- Fixed axle for a rope sheave inside a beam of rectangular tube.
- Datum: the beam's mid-plane. The tube's walls are 5 thick, with outer faces at 30 on both sides and reamed 25 mm holes.
- The sheave's hub is 44.5 long, with a bush of 25 bore and 30 length in its middle.
- Hanging links sweep past the beam on both sides, 32 from the mid-plane, so nothing may stand out.
- Radial load 22 kN, with a slow part turn of the sheave at each lift.
- The axle must neither turn nor creep. Inside the beam there is access from below.
- 60 a year, two per product, outdoors.

Links pass 2 mm from the beam, which rules out a head, nut or locking plate outside. The axle is therefore exactly 60 long, flush on both sides, and is held from within.

Its rear end is 25.04 across and presses into the 25 mm hole, so the axle does not turn. The rest is 24.95 and slides through the front hole and the bush. Two grooves, 19 across, take E-clips on either side of the hub, with 0.25 of play each. The clips fit inside the walls and stop both sheave and axle from wandering.

Between wall and bush the load bends the middle with 11 kN × 20 mm = 220 N·m, about 145 MPa. At the grooves, close to the walls, it is about 80 MPa. Turned 42CrMo4, bought quenched and tempered, carries that easily. Both ends have a chamfer of 0.5, and the front one leads the axle through the holes. The 25.04 length needs a lead of its own: it enters the rear hole with the outer edge of its groove, which would shave the hole and cost grip if it were square. That edge therefore has a chamfer of 0.5 too. It ends 24.8 from the mid-plane, short of the wall at 25, so no press length is lost.

The part in build123d (millimetres):

```python
"""Beam axle."""

from build123d import *

TUBE_W = 60
WIDE = 44.5
AXLE_D = 24.95
AXLE_TIGHT, AXLE_CLIP = 25.04, 19  # links sweep over the beam's axle, so it has no locking plate: its rear end is pressed in, and its clips are inside
END_PLAY = 0.25
EDGE = 0.5  # lead-in on turned ends, and on the press length where it leaves its groove
CLIPS = {7: (14, 0.9), 10: (20, 1.2), 12: (23, 1.3), 19: (37, 1.75)}
CLIP_PLAY = 0.05
AXLE_GROOVE = (WIDE / 2 + END_PLAY, WIDE / 2 + END_PLAY + CLIPS[AXLE_CLIP][1] + CLIP_PLAY)


def half_section(*corners):
    """The half section of a turned piece, from (diameter, z) corners."""
    with BuildSketch(Plane.XZ, mode=Mode.PRIVATE) as section:
        Polygon(*[(d / 2, z) for d, z in corners], align=None)
    return section.sketch


def round_edges(part):
    return part.edges().filter_by(GeomType.CIRCLE)


near, far = AXLE_GROOVE
with BuildPart() as axle:
    revolve(half_section((0, -TUBE_W / 2), (AXLE_D, -TUBE_W / 2), (AXLE_D, -far), (AXLE_CLIP, -far), (AXLE_CLIP, -near), (AXLE_D, -near), (AXLE_D, near), (AXLE_CLIP, near),
                         (AXLE_CLIP, far), (AXLE_TIGHT - 2 * EDGE, far), (AXLE_TIGHT, far + EDGE), (AXLE_TIGHT, TUBE_W / 2), (0, TUBE_W / 2)), Axis.Z)
    ends = round_edges(axle).sort_by(Axis.Z)
    chamfer([ends[0], ends[-1]], EDGE)

result = axle.part
```
